The handle of a 1000 V fuse carrier, 300,000 a year at −25 to 60 °C, turns 53° and only then lifts 25 mm; neighbours touch both sides of the 18 mm housing, so one finger lifts its end with 40 N, and a knock brings 50 N sideways. From the pivot (x, z), the housing has 6.2 mm seats 1 mm deep in walls 13.6 mm apart, 3.9 mm tracks above, mouth ends at −32.2 and 9.2, and a rim at z 10, scooped to 8.2 at x −34.5 and dipped R5.8 mm round (−12, 12.7). A notch 0.35 mm deep in each wall, from x −29 to −25.8 and open upward from z 7.3, clears a pip on the handle. In axes tipped 10° down toward +x, a fuse seat snaps in from below with barbs 11.4 mm across at (−18.9, −2.9) and (−2.5, −7.5) and a 3 mm tooth at (−8, −8.5), under a 0.5 W, 36.2×10.2×1 mm lamp board at (−10.9, −1.4) and a 7.8×3.8 mm lens at (−10.4, 13.4).

With the flanks covered, the finger needs a lip at the end. It reaches x −34.2 and leaves 6.7 mm above the scoop. It is 17.8 mm wide, 2.8 mm thick and overhangs 8.2 mm, so 40 N gives 40 × 8.2/(17.8 × 2.8²/6) = 14 MPa.

Each pivot stub is 6 mm round with flats 3.6 mm apart, turned 53° from upright. Shut, it spans 6 mm and cannot enter the 3.9 mm track; only in the last 4° or so does it fit.

The body is 13.2 mm wide, 0.2 mm clear of each wall. Its ends follow radii of 9 and 31.5 mm about the pivot, so they fill the mouth and still turn.

Unfilled PA6 lets the 1.3 mm walls flex as the barbs pass. The mould opens across the width; a slide from below cores the hollow. The 50 N knock is to be tested; in air above 40 °C the board may overheat the wall.

CAD program (CadQuery, mm):

```python
"""Handle, drawn shut.

x and z run from the housing's middle and foot, so the pivot lies at (12, 56.5); y = 0 is the seam between the housing's halves.
u and v run along and square to the fuse from its middle, so the pivot lies at (5.5, 16.5).
"""

from math import cos, radians, sin, sqrt, tan

import cadquery as cq

draft, play = 0.6, 0.15
half_length = 41.5
half_width = 9
rim_z = 66.5
wave_z = 69.2
wave_r = 5.5
wall = 1.6
pivot = cq.Vector(12, 56.5)
tilt = 53
fuse_slant = 10
pivot_u = 5.5
pivot_v = 16.5
carrier_half, hub_r, hood_r, cheek_r, eave_v, hood_v, skirt_v = 6.6, 9, 31.5, 19.2, 12.7, 8.8, 10.5
top_z, face_slope, lip_x, lip_thick, block_x, toe_x = 74.5, 30, -22.2, 2.8, -14, 11.8
seal_hole, seal_size, pocket_from, pocket_to, pocket_depth, skin = (-10.1, 71), 3.5, -6.6, 7.4, 3.2, 1.3
pip, pip_d, pip_height, lens_length, lens_width, lens_from_knee = (-15.8, 65), 1.6, 0.5, 8, 4, 6.1
barbs = [(-13.4, 13.6), (3, 9)]
barb_width = 2
seam_v, hollow_from, hollow_to, hollow_half, hub_skirt_v = 6, -23.8, 13, 5.3, 9.5
stub_d, stub_flats, track_y = 6, 3.6, 7.8
cheek_u = 11.6
deck_v = 14.6
post_u = -10
tooth = (-4, -1, 8)
board_t = 1


def way(angle, length=1):
    return cq.Vector(cos(radians(angle)), sin(radians(angle))) * length


def uv(u, v):
    """A point of the fuse's frame in the side view of the shut holder."""
    return pivot + way(-fuse_slant, u - pivot_u) + way(90 - fuse_slant, v - pivot_v)


def face_x(z, inset=0):
    """x of the slanted face, which is tangent to the hub, at height z."""
    return pivot.x + (hub_r - inset - (z - pivot.y) * cos(radians(face_slope))) / sin(radians(face_slope))


def side(depth=0):
    """The side view, so far in front of the seam."""
    return cq.Workplane("XZ", origin=(0, -depth, 0))


def level(point):
    """A workplane along the fuse, through a point of the side view."""
    along, up = way(-fuse_slant), way(90 - fuse_slant)
    return cq.Workplane(cq.Plane((point.x, 0, point.y), (along.x, 0, along.y), (up.x, 0, up.y)))


def span(u0, u1, v0, v1):
    """A rectangle by its sides in the fuse's frame."""
    return [uv(u0, v0), uv(u1, v0), uv(u1, v1), uv(u0, v1)]


def outline(corners):
    """A sketch through corners (x, y) or (x, y, radius)."""
    sketch = cq.Sketch().face(cq.Wire.makePolygon([cq.Vector(c[0], c[1]) for c in corners], close=True))
    for x, y, r in (c for c in corners if len(c) == 3 and c[2]):
        sketch = sketch.vertices(cq.selectors.NearestToPointSelector((x, y, 0))).fillet(r).reset()
    return sketch


def drafted(corners, amount=carrier_half):
    """Extrudes a polygon from the seam with walls that lean in by the draft."""
    return side().polyline(corners).close().extrude(amount, taper=draft)


def disc(r):
    """A drafted disc about the pivot."""
    return side().moveTo(pivot.x, pivot.y).circle(r).extrude(carrier_half, taper=draft)


def wave(z, r, blend, depth=0):
    """All above height z, with the round dip at the housing's middle."""
    drop = wave_z - z + blend
    x = sqrt((r + blend) ** 2 - drop**2)
    part = r / (r + blend)
    return (
        side(depth)
        .moveTo(-30, z)
        .lineTo(-x, z)
        .tangentArcPoint((-x * part, wave_z - drop * part), relative=False)
        .threePointArc((0, wave_z - r), (x * part, wave_z - drop * part))
        .tangentArcPoint((x, z), relative=False)
        .lineTo(30, z)
        .lineTo(30, 80)
        .lineTo(-30, 80)
        .close()
    )


def handle_hollow():
    """The room for board and lens, open toward the fuse, with a ledge over the board."""
    ceiling, depth = top_z - skin, 20
    grow = (depth + seam_v) * tan(radians(draft))
    room = side().placeSketch(outline([
        uv(hollow_from + 1, deck_v).toTuple(), (-15, 64.8, 0.5), (-12.6, 64.8, 0.5), (-11.8, 67.9, 0.5), (pocket_from, 67.9, 0.5),
        (pocket_from + 1.2, ceiling, 0.5), (face_x(ceiling, skin), ceiling, 2), (face_x(62.6, skin), 62.6, 4), (19, 59, 4),
        uv(hollow_to - 0.4, deck_v).toTuple(),
    ])).extrude(hollow_half, both=True)
    room = room.intersect(
        level(uv(0, deck_v)).rect(2 * half_length, 2 * hollow_half - wall).extrude(depth, taper=draft)
    )
    board = (
        level(uv((hollow_from + hollow_to) / 2, -depth))
        .rect(hollow_to - hollow_from + 2 * grow, 2 * (hollow_half + grow))
        .extrude(depth + deck_v + board_t + play, taper=draft)
    )
    lens_at = cq.Vector(face_x(top_z), top_z) + way(-face_slope, lens_from_knee)
    lens = (
        level(lens_at + way(90 - fuse_slant, -3))
        .slot2D(lens_length + 0.06, lens_width + 0.06, 90)
        .extrude(4.5, taper=draft)
    )
    return room.union(board).union(lens)


below, lip_z = rim_z - 5, top_z - lip_thick
knee, toe_z = (face_x(top_z), top_z, 3), rim_z + (face_x(rim_z) - toe_x) * tan(radians(face_slope))
hub_from, hub_to, hood_top = pivot + way(90 - face_slope, hub_r), uv(pivot_u + hub_r, pivot_v), pivot + way(167, hood_r)

# grip, as wide as the housing; it lies on the rim when shut
grip_width = half_width - 0.1
handle = (
    side()
    .placeSketch(outline([(block_x, below), (toe_x, below), (toe_x, toe_z), knee, (lip_x, top_z, 0.5),
                          (lip_x, lip_z), (block_x, lip_z, 0.8)]))
    .extrude(grip_width, taper=draft)
    .intersect(wave(rim_z, wave_r, 3.3).extrude(grip_width, taper=draft))
    .union(drafted([(lip_x, lip_z - 0.3), (lip_x + 1.2, lip_z - 0.3), (lip_x + 3, lip_z + 0.6), (lip_x, lip_z + 0.6)], grip_width))
)
handle = handle.faces("<Y").edges().filter(lambda e: e.Center().z > rim_z + 2).fillet(0.35)

# hood that fills the housing's mouth
shoulder = cq.Vector(block_x - 2.3, rim_z + 0.2)
hood = (
    drafted([hood_top * 2 - shoulder, shoulder, (10, rim_z + 0.2), uv(5, eave_v), uv(-27, eave_v)])
    .union(drafted(span(-27, hollow_from + 0.1, hood_v, eave_v + 1.3)))
    .intersect(disc(hood_r))
)

# hub, cut off along the line from its arc to the skirt
fall = uv(hollow_to + 0.9, eave_v) - hub_to
back = way(180 - fuse_slant, 50)
hub_end = pivot + way(-fuse_slant - 5, hub_r)
hub = (
    side()
    .polyline([(block_x + 1, rim_z + 0.2), (block_x + 1, lip_z - 1), (face_x(lip_z - 1), lip_z - 1), hub_from])
    .threePointArc(pivot + way(20, hub_r), hub_end)
    .polyline([hub_end + way(-fuse_slant - 95, 5), uv(0, 11)], includeCurrent=True)
    .close()
    .extrude(carrier_half, taper=draft)
    .intersect(drafted([hub_to - fall * 4.5, hub_to + fall * 1.3, hub_to + fall * 1.3 + back, hub_to - fall * 4.5 + back]))
)

# cheek between hub and hood
cheek = drafted([
    uv(-15, seam_v), uv(cheek_u, seam_v),
    uv(2 * (hollow_to - 0.5) - cheek_u, 2 * hub_skirt_v - seam_v), uv(-15, 2 * hub_skirt_v - seam_v),
]).intersect(disc(cheek_r))

handle = (
    handle.union(hood)
    .union(hub)
    .union(cheek)
    # skirt between a live contact under the board and the seam in the housing's end wall
    .union(drafted(span(5, hollow_to + 0.9, hub_skirt_v, eave_v + 1.3)))
    # skirt beside the other contact under the board
    .union(drafted(span(hollow_from + 1, post_u, skirt_v, eave_v + 0.5), carrier_half - 0.5))
)

# cored side of the grip
pocket = (
    side(half_width)
    .placeSketch(outline([
        (pocket_from, below), (pocket_to, below),
        (pocket_to, top_z - skin - (pocket_to - face_x(top_z - skin, skin)) * tan(radians(face_slope))),
        (face_x(top_z - skin, skin), top_z - skin, 2), (pocket_from, top_z - skin),
    ]))
    .extrude(-pocket_depth, taper=draft)
    .intersect(wave(rim_z + wall, wave_r - wall, 3.3 + wall, half_width).extrude(-pocket_depth, taper=draft))
)
handle = handle.cut(pocket)

# hole for a sealing wire
handle = handle.cut(side(half_width).moveTo(*seal_hole).rect(seal_size, seal_size).extrude(-half_width, taper=draft))

# pivot stub; its flats stand upright only at full tilt
stub = (
    cq.Workplane("XZ", origin=(pivot.x, -carrier_half, pivot.y))
    .placeSketch(cq.Sketch().circle(stub_d / 2).rect(stub_flats, 2 * stub_d, angle=tilt, mode="i"))
    .extrude(track_y - play - carrier_half)
)
handle = handle.union(stub)
handle = handle.union(side(carrier_half).moveTo(*pip).circle(pip_d / 2).extrude(pip_height, taper=45))

# windows for the fuse seat's barbs, and a notch for its tooth
windows = [span(u - barb_width / 2 - 0.2, u + barb_width / 2 + 0.2, v - play, v + 1.2 - play) for u, v in barbs]
windows.append(span(tooth[0] - 0.1, tooth[1] + 0.1, 0, tooth[2] + play))
for window in windows:
    handle = handle.cut(side(carrier_half).polyline(window).close().extrude(-2))

handle = handle.mirror("XZ", union=True).cut(handle_hollow())

result = handle
```
